Joins lens, folding mirror and camera in an inspection head, 60 a year. Datum: the point where the upright view turns right. Sizes in mm.

- Lens, below: its shoulder is at z −27, with a nose 32 across and 13 long above it. A keyway for a 2.5 pin lies 18.5 behind the axis. The block must sit firmly on the nose and come off again.
- Mirror: 25 × 35 × 5, at 45°, its reflecting face through the datum. It hangs from a cover, 46 wide, that stays 1.4 off the block. Three M3 adjusting screws in the cover bear on the slope, two at ±18.5 across and −23.5 up, one in the middle at 23.5 up. A foam gasket seals the gap. Four M3 screws hold the cover, ±18.5 across, −15 and 9 up the slope.
- Camera adapter, right: shoulder at x 42, spigot 28 across and 17 long. Two M4 cone-point screws, at right angles, hold it at x 29.5.
- Clear view: 26 from the lens, 22 to the camera.
- Load: 0.35 kg of camera, 70 to the right, shaken at 1 g.
- No stray light or dust.

Lens bore, camera bore and mirror slope are cut in one milled 6061 block, so the two bores stay square without joints. The adjusting screws then set the mirror's angle. The block is 63 × 46 × 50, with one corner cut off at 45° for the cover. A 28 × 38 pocket in that slope gives the mirror 1.5 mm all round.

To grip the nose, the lower 9 mm becomes a clamp. A 3 mm slit runs right from the bore, and a 1 mm cross slit frees the front jaw from the block above. The jaw bends at the 5 mm wall on the left, and two M3 screws close it.

The slits end 10 mm above the shoulder. The 13 mm nose reaches 3 mm further, into unbroken bore, and so shuts out light and dust.

With 1 g on top of its weight, the camera pulls with 0.35 × 19.6 × 0.07 = 0.5 Nm, which the clamp has to hold.

M4 threads from the top and the back reach the adapter's spigot. A reamed blind hole takes the locating pin.

CAD program (FreeCAD, mm):

```python
"""Mirror block."""

import math
import FreeCAD as App
import Part
from FreeCAD import Vector

RIGHT = Vector(1, 0, 0)
BACK = Vector(0, 1, 0)
FRONT = Vector(0, -1, 0)
UP = Vector(0, 0, 1)
DOWN = Vector(0, 0, -1)
PITCH = {2: 0.4, 2.5: 0.45, 3: 0.5, 4: 0.7, 5: 0.8}
CLEAR = {2: 2.4, 2.5: 2.9, 3: 3.4, 4: 4.5}
DRILL_POINT = 140
LEAD_IN = 0.4


def both(v, about=0):
    return [about - v, about + v]


def block(x0, x1, y0, y1, z0, z1):
    return Part.makeBox(x1 - x0, y1 - y0, z1 - z0, Vector(x0, y0, z0))


def holes(out, points, d, depth, kind="drilled", blind=False, counterbore=(0, 0)):
    """A pattern of like holes, with their mouths at points and facing out."""
    r, core, drill_depth = d / 2, d / 2, depth
    if kind == "tapped" and blind:
        core = (d - PITCH[d]) / 2
        drill_depth = depth + 3 * PITCH[d]
    elif kind == "reamed" and blind:
        core = round(d - 0.2, 1) / 2
        drill_depth = depth + 1

    # each section: radius at its top, radius at its bottom, length
    sections = []
    start = 0
    if counterbore[0]:
        start = counterbore[1]
        sections.append((counterbore[0] / 2, counterbore[0] / 2, start))
    elif kind == "bored":
        start = LEAD_IN
        sections.append((r + LEAD_IN, r, start))
    sections.append((r, r, depth - start))
    if drill_depth > depth:
        sections.append((core, core, drill_depth - depth))
    if blind:
        sections.append((core, 0, core / math.tan(math.radians(DRILL_POINT / 2))))

    tools = []
    for p in points:
        z = 0
        for top, bottom, length in sections:
            base = p - out * z
            if top == bottom:
                tools.append(Part.makeCylinder(top, length, base, -out))
            else:
                tools.append(Part.makeCone(top, bottom, length, base, -out))
            z += length
    return tools


def tapped(out, points, d, depth, blind=True):
    return holes(out, points, d, depth, "tapped", blind)


LENS_NOSE_D = 32
LENS_NOSE_L = 13
HEAD_PIN_D = 2.5
HEAD_PIN_L = 6
HEAD_PIN_R = 18.5
PIN_REACH = 2
HEAD_Z = 344
CAMERA_Z = 371
HEAD_LEFT, HEAD_RIGHT, HEAD_D, HEAD_TOP, HEAD_FOOT = -21, 42, 46, 23, HEAD_Z - CAMERA_Z
FOLD_MIRROR, MIRROR_ROOM, BEAM_D, CAMERA_BEAM_D = (25, 35, 5), (28, 38, 3.2), 26, 22
JAW_SCREW_XS, JAW_SCREW_Z = (25, 34), HEAD_FOOT + 5
JAW_H, JAW_SLIT, CROSS_SLIT = 9, 3, 1  # the lens's nose reaches 3 past the slits into the whole bore, and shuts out light and dust
COVER_SCREW_X = 18.5
COVER_SCREW_YS = (-15, 9)
COVER_GAP = 1.4
SET_SCREW_X = 29.5
ADAPTER_SEAT = 28
ADAPTER_SPIGOT_L = 17
SLOPE_OUT = Vector(-math.sqrt(0.5), 0, math.sqrt(0.5))
SLOPE_LIFT = FOLD_MIRROR[2] - COVER_GAP
SLOPE = App.Placement(SLOPE_OUT * SLOPE_LIFT, App.Rotation(FRONT, SLOPE_OUT.cross(FRONT), SLOPE_OUT, "ZXY"))
SLOPE_RISE = SLOPE_LIFT * math.sqrt(2)
LENS_SOCKET = holes(DOWN, [Vector(0, 0, HEAD_FOOT)], LENS_NOSE_D, LENS_NOSE_L + 0.5, "bored")
HEAD_PIN_HOLE = holes(DOWN, [Vector(0, HEAD_PIN_R, HEAD_FOOT)], HEAD_PIN_D - 0.02, HEAD_PIN_L - PIN_REACH + 0.5, "reamed", blind=True)
BEAM_HOLE = holes(DOWN, [Vector(0, 0, HEAD_FOOT)], BEAM_D, CAMERA_BEAM_D / 2 - HEAD_FOOT)
ADAPTER_SOCKET = holes(RIGHT, [Vector(HEAD_RIGHT, 0, 0)], ADAPTER_SEAT, ADAPTER_SPIGOT_L + 0.5, "bored")
CAMERA_BEAM_HOLE = holes(RIGHT, [Vector(HEAD_RIGHT, 0, 0)], CAMERA_BEAM_D, HEAD_RIGHT)
JAW_HOLES = holes(FRONT, [Vector(x, -HEAD_D / 2, JAW_SCREW_Z) for x in JAW_SCREW_XS], CLEAR[3], (HEAD_D - JAW_SLIT) / 2, counterbore=(6, 3.2))
JAW_TAPS = holes(BACK, [Vector(x, HEAD_D / 2, JAW_SCREW_Z) for x in JAW_SCREW_XS], 3, (HEAD_D - JAW_SLIT) / 2, "tapped", counterbore=(4, 12))
COVER_TAPS = tapped(SLOPE_OUT, [SLOPE.multVec(Vector(x, y, 0)) for x in both(COVER_SCREW_X) for y in COVER_SCREW_YS], 3, 5.5)
TOP_SET_TAP = tapped(UP, [Vector(SET_SCREW_X, 0, HEAD_TOP)], 4, HEAD_TOP - ADAPTER_SEAT / 2 + 1, blind=False)
BACK_SET_TAP = tapped(BACK, [Vector(SET_SCREW_X, HEAD_D / 2, 0)], 4, (HEAD_D - ADAPTER_SEAT) / 2 + 1, blind=False)

corners = [(HEAD_LEFT, HEAD_FOOT), (HEAD_RIGHT, HEAD_FOOT), (HEAD_RIGHT, HEAD_TOP), (HEAD_TOP - SLOPE_RISE, HEAD_TOP),
           (HEAD_LEFT, HEAD_LEFT + SLOPE_RISE)]
profile = Part.makePolygon([Vector(x, -HEAD_D / 2, z) for x, z in corners + corners[:1]])
head = Part.Face(profile).extrude(Vector(0, HEAD_D, 0))

room_w, room_l, room_r = MIRROR_ROOM
room_depth = SLOPE_LIFT + 0.5
room = Part.makeBox(room_w, room_l, room_depth, Vector(-room_w / 2, -room_l / 2, -room_depth))
room = room.makeFillet(room_r, [e for e in room.Edges if e.BoundBox.ZLength > room_depth / 2])
head = head.cut(room.transformed(SLOPE.toMatrix()))

for pattern in (LENS_SOCKET, BEAM_HOLE, ADAPTER_SOCKET, CAMERA_BEAM_HOLE):
    head = head.cut(pattern)
head = head.cut(block(0, HEAD_RIGHT, *both(JAW_SLIT / 2), HEAD_FOOT, HEAD_FOOT + JAW_H))
head = head.cut(block(HEAD_LEFT, HEAD_RIGHT, -HEAD_D / 2, 0, HEAD_FOOT + JAW_H, HEAD_FOOT + JAW_H + CROSS_SLIT))
for pattern in (JAW_HOLES, JAW_TAPS, HEAD_PIN_HOLE, COVER_TAPS, TOP_SET_TAP, BACK_SET_TAP):
    head = head.cut(pattern)

result = head.removeSplitter()
Part.show(result)
```
